- Two of these, end to end under a sliding table, keep paper dust from a yoke and hold a felt that wipes a steel band and lays it down.
- Datum: table's underside, above the band's middle, halfway along the table; depths downward.
- Barrel's top at 9.5. On the side away from the table's rib it ends 9.5 from the middle, in an edge rounded by 2, and slopes down at 43°. Band 13 wide, top at 9.8; towards the yoke it rises 4.5, from 52 to 25 mm from the middle.
- Yoke: 20 wide, reaching 20 mm from the middle, up into the table.
- Felt: 13 x 3 mm, 9.2 high, to be squeezed by 1.
- A 2.9 mm tapping screw comes down through the table at 54.5 and reaches 6.5 below it.
- Room: a table rib 13.3 to one side; at the stroke's end a clamp plate stands 69.5 from the middle.
- Dry, 2 m/s, occasional knocks. 3,000 a year.

Each cap is a moulded half-shroud in black acetal, which slides harmlessly if it ever touches the band. It is 24.4 mm wide and 8.9 high, so its rim runs 0.6 mm above the barrel's top. On the side away from the rib the barrel slopes off under the rim; the gap there is 1.2 mm, the widest way in for dust. The nose ends at 68 mm, 1.5 mm short of the clamp plate.

Outer walls are 1.6 mm and the inner ones round the felt 1 mm, with 1° draft. Inside, a 21.2 mm tunnel lets the band rise and passes the yoke with at least 0.4 mm each side. The yoke therefore backs the two thin arms against a knock. The roof stops 21.2 mm from the middle, where the yoke goes up into the table.

Near the nose a pocket holds the felt. The roof there is 1.6 mm thick, so 8.2 mm remains for 9.2 mm of felt. One boss, 5.6 mm wide with a 2.3 mm pilot hole, takes the screw. It ends at least 1.4 mm above the band.

The model, in CadQuery:

```python
"""Wiper cap. Its two arms shroud the yoke, whose cheeks back them against a knock.

z = 0 is the rim, 8.9 below the table's underside, and z points up.
TABLE_UNDER and WIPER_Z are heights above the barrel's foot.
"""

import cadquery as cq

EDGE_R = 0.5
TABLE_UNDER = 44
WIPER_W, WIPER_NOSE, WIPER_Z, WIPER_R, WIPER_BROW = 24.4, 68, 35.1, 1.5, 1.2
WIPER_H = TABLE_UNDER - WIPER_Z
WIPER_WALL, WIPER_DRAFT, WIPER_SEAM, WIPER_ROOF_FROM = 1.6, 1, 0.1, 21.2
WIPER_SCREW_Y = 54.5
WIPER_BOSS_D = 5.6
WIPER_PILOT_D = 2.3
WIPER_PILOT_DEPTH = 7.2
WIPER_BOSS_Z = 0.8
FELT_W = 13
FELT_T = 3
SHOE_T = 1
FELT_Y = WIPER_NOSE - WIPER_WALL - FELT_T / 2


def wiper_room():
    """The inside of a wiper cap: the tunnel for the band's ramp, the window for the yoke, and the felt's pocket between two reliefs."""
    width, shoe = WIPER_W - 2 * WIPER_WALL, FELT_Y - FELT_T / 2 - SHOE_T
    relief = (width - FELT_W) / 2 - SHOE_T
    relief_x = (width - relief) / 2
    room = (
        cq.Workplane("XY")
        .rect(width, 2 * shoe)
        .pushPoints([(0, FELT_Y)])
        .rect(FELT_W, FELT_T)
        .pushPoints([(-relief_x, FELT_Y), (relief_x, FELT_Y)])
        .rect(relief, FELT_T)
        .extrude(WIPER_H - WIPER_WALL, taper=WIPER_DRAFT)
        .edges("not <Z")
        .fillet(EDGE_R)
    )
    window = (
        cq.Workplane("XY")
        .rect(width, 2 * WIPER_ROOF_FROM)
        .extrude(WIPER_H, taper=WIPER_DRAFT)
        .edges("not (<Z or >Z)")
        .fillet(WIPER_R)
    )
    return room.union(window)


room = wiper_room()
outline = cq.Sketch().rect(WIPER_W, 2 * WIPER_NOSE).vertices().fillet(WIPER_R)
front = (
    cq.Workplane("XY", origin=(0, WIPER_SEAM, 0))
    .box(2 * WIPER_W, 2 * WIPER_NOSE, 4 * WIPER_H, centered=(True, False, True))
)
cap = (
    cq.Workplane("XY")
    .placeSketch(outline)
    .extrude(WIPER_H, taper=WIPER_DRAFT)
    .faces(">Z")
    .edges()
    .fillet(WIPER_BROW)
    .cut(room)
    .intersect(front)
)

boss_h = WIPER_H - WIPER_WALL - WIPER_BOSS_Z
boss = (
    cq.Workplane("XY", origin=(0, WIPER_SCREW_Y, WIPER_BOSS_Z))
    .circle(WIPER_BOSS_D / 2)
    .extrude(boss_h, taper=-WIPER_DRAFT)
)
cap = (
    cap.union(boss)
    .edges(cq.selectors.NearestToPointSelector((0, WIPER_SCREW_Y, WIPER_H - WIPER_WALL)))
    .fillet(EDGE_R)
    .copyWorkplane(cq.Workplane("XY", origin=(0, 0, WIPER_H)))
    .pushPoints([(0, WIPER_SCREW_Y)])
    .hole(WIPER_PILOT_D, WIPER_PILOT_DEPTH)
)

result = cap
```
